- Lever that turns a foam steering flap on a small plane's tail.
- Datum: the hinge axis at the flap's inner end. Aft is toward the trailing edge; up is square to the panel.
- Flap's inner end: about 7 mm thick at 8 mm aft, tapering to 3.1 mm at its trailing edge, 37 mm aft.
- Seats for the horn, moulded into the flap's upper and lower faces: they reach 6 mm along the flap and leave the foam 6.8 mm thick at 8 mm aft and 3.2 mm at 27 mm aft.
- Gap between flap and fixed foam: 3.2 mm. The horn must move in it without rubbing.
- Pushrod: joined by a 2 mm steel pin, 15 mm up and 1 mm aft, lying along the panel.
- The hinge is swept by 21°, so the pin tilts in the horn as the flap moves 22° each way.
- Worst rod force: 20 N, with the servo stalled.
- Outdoors; may be knocked in grass.
- 6,000 needed yearly.

Twenty newtons on a 15 mm lever would tear out of a point in the foam, so the horn caps the whole end of the flap. I mould it in nylon, which is tough and slides well on a steel pin.

The plate is 2 mm thick, which leaves 1.2 mm of the gap free. It covers the flap's end almost to the trailing edge. Two flanges reach 6 mm along the flap, above and below, and pass the torque into the foam as pressure instead of peel.

The arm slopes forward and is about 6 mm across where it leaves the flap. With 9 mm of lever there, 20 N gives 180 N·mm and about 15 MPa, well within nylon's strength.

The pin's hole is 2.2 mm at its waist and flares by 12° to both faces. A straight hole would bind as the swept hinge tilts the horn on the pin.

The model, in CadQuery:

```python
"""Tail horn left."""

import math
import cadquery as cq

TAIL_SPAN = 211
TAIL_ROOT, TAIL_TIP = (638, 785.5, 6.7), (616.5, 684, 3.4)  # leading y, trailing y, half thickness
TAIL_EDGE = 3.1  # thickness of the trailing edge
HORN_T = 2
HORN_HOLE = 2.2
HORN_FLARE = 12  # the hole opens both ways from its waist, since the swept hinge tilts it on the pushrod's pin
RUDDER_S = (11.5, 153)
RUDDER_Y = 743
RUDDER_HORN_N = 15
RUDDER_FLANGE = (6, 751, 770, 3.4, 1.6)  # width, from y, to y, half gap at each end


def mix(a, b, share):
    return tuple(p + (q - p) * share for p, q in zip(a, b))


def make_rudder_horn_left():
    """Caps the flap's inner end, which lies at x = 0; x runs along the panel, y aft from the plane's nose, z up.

    The hinge axis meets the flap's inner end at y = 743, z = 0.
    """
    width, y0, y1, n0, n1 = RUDDER_FLANGE
    hole_y, trail = RUDDER_Y + 1, mix(TAIL_ROOT, TAIL_TIP, RUDDER_S[0] / TAIL_SPAN)[1] - 0.5
    horn = (
        cq.Workplane("YZ")
        .polyline([
            (y0 - 2.5, -n0 - 1.3), (y1, -n1 - 1.4), (trail, -TAIL_EDGE / 2), (trail, TAIL_EDGE / 2),
            (y1, n1 + 1.4), (y0 + 5, n0 + 3), (hole_y + 3, RUDDER_HORN_N + 0.8),
            (hole_y - 2.9, RUDDER_HORN_N - 1), (y0 - 1.5, n0 + 1),
        ])
        .close()
        .extrude(-HORN_T)
    )
    eye = cq.Workplane("YZ").center(hole_y, RUDDER_HORN_N).circle(3.2).extrude(-HORN_T)
    horn = horn.union(eye)

    flare_r = HORN_HOLE / 2 + HORN_T / 2 * math.tan(math.radians(HORN_FLARE))
    for way in (1, -1):
        horn = horn.cut(cq.Workplane(obj=cq.Solid.makeCone(
            HORN_HOLE / 2, flare_r, HORN_T / 2,
            cq.Vector(-HORN_T / 2, hole_y, RUDDER_HORN_N), cq.Vector(way, 0, 0),
        )))

    flange = (
        cq.Workplane("YZ")
        .polyline([(y0, n0), (y1, n1), (y1, n1 + 1.3), (y0, n0 + 1.3)])
        .close()
        .extrude(width, taper=0.7)
    )
    return horn.union(flange).union(flange.mirror("XY"))


result = make_rudder_horn_left()
```
